- Holds the inner bearing of a fast shaft inside a robot's wrist, on the far side of a strain wave generator.
- Datum: wrist centre, distances along the shaft.
- Sits in a 55 H7 bore, 2.5 deep, from 13.5 to 16 mm. The reducer is bolted down over it at 16.
- From 16 mm on, the reducer's opening is 35 across. The wide part of the turning generator starts at 27.
- Ball bearing 8 × 19 × 6, from 20 to 26 mm; its outer ring must slide. A wave spring, 18.8 across and 1.6 high, pushes it with 50 N.
- Shaft speed 5,000 rpm; about 60 N sideways at peak.
- Grease must pass between the reducer and the gears behind.
- One of these gears turns on an axis square to the shaft and reaches out to 14.6 mm. What lies beyond 13.5 mm stays within 13.6 mm of the shaft's axis.
- A washer, 10 across, and a screw head turn on the shaft's end. They reach from the bearing in to 16.9 mm.
- 1,000 pieces a year.

The bearing has to sit inside the reducer, so this is a thin disc with a boss. I turn it from 6061-T6 bar, which keeps the bearing seat true to the rim.

There is no room for screws under the reducer, so the rim is pressed in. It is 55.05 h6, which makes it 1 to 50 µm tight in the H7 bore. The boss is 33 mm across, 1 mm clear of the reducer all round, and ends at 26 mm, 1 mm short of the generator's wide part.

The bearing's seat is 19.02 mm, so the outer ring can slide under the spring. The spring rests on a shoulder with a 15 mm hole, which clears the shaft's end washer by 2.5 mm all round. Four 3 mm holes on a 26 mm circle let grease through, with about 2 mm of metal on either side. They open into a 30 mm recess at the back, 2 mm deep. The gear turns in this recess, so it must stay: its floor is at 15.5 mm, 0.9 mm clear of the teeth.

CAD program (CadQuery, mm):

```python
"""B bearing plate."""

import cadquery as cq

SLIDING = 0.02
SPRING_ROOM = 1.6
CHAMFER = 0.3

SIZE_14_LENGTH, SIZE_14_CUP = 23, 35
BEARING_698_OUTER, BEARING_698_WIDTH = 19, 6
FORK_GAP = 39
B_SEAT = SIZE_14_LENGTH - FORK_GAP
BEVEL_BACK = 20
INNER_BEARING = BEVEL_BACK
INNER_SHOULDER = INNER_BEARING + BEARING_698_WIDTH
B_PLATE_D, B_PLATE, B_PLATE_PRESS = 55, 2.5, 0.05
SPRING_SHOULDER = 15

bottom = -B_SEAT - B_PLATE
flange_d = B_PLATE_D + B_PLATE_PRESS
boss_d = SIZE_14_CUP - 2
recess_d, recess_top = 30, -B_SEAT - 0.5
spring_top = INNER_BEARING - SPRING_ROOM
bearing_d = BEARING_698_OUTER + SLIDING

# each a list of (diameter, z) with z rising
outside = [
    (flange_d - 2 * CHAMFER, bottom),
    (flange_d, bottom + CHAMFER),
    (flange_d, -B_SEAT - CHAMFER),
    (flange_d - 2 * CHAMFER, -B_SEAT),
    (boss_d, -B_SEAT),
    (boss_d, INNER_SHOULDER - CHAMFER),
    (boss_d - 2 * CHAMFER, INNER_SHOULDER),
]
inside = [
    (recess_d + 2 * CHAMFER, bottom),
    (recess_d, bottom + CHAMFER),
    (recess_d, recess_top),
    (SPRING_SHOULDER + 2 * CHAMFER, recess_top),
    (SPRING_SHOULDER, recess_top + CHAMFER),
    (SPRING_SHOULDER, spring_top - CHAMFER),
    (SPRING_SHOULDER + 2 * CHAMFER, spring_top),
    (bearing_d, spring_top),
    (bearing_d, INNER_SHOULDER - CHAMFER),
    (bearing_d + 2 * CHAMFER, INNER_SHOULDER),
]

plate = (
    cq.Workplane("XZ")
    .polyline([(d / 2, z) for d, z in outside + inside[::-1]])
    .close()
    .revolve(360, (0, 0), (0, 1))
)

grease_holes = (
    cq.Workplane("XY", origin=(0, 0, INNER_SHOULDER))
    .polarArray(26 / 2, 45, 360, 4)
    .circle(3 / 2)
    .extrude(-11)
)

result = plate.cut(grease_holes)
```
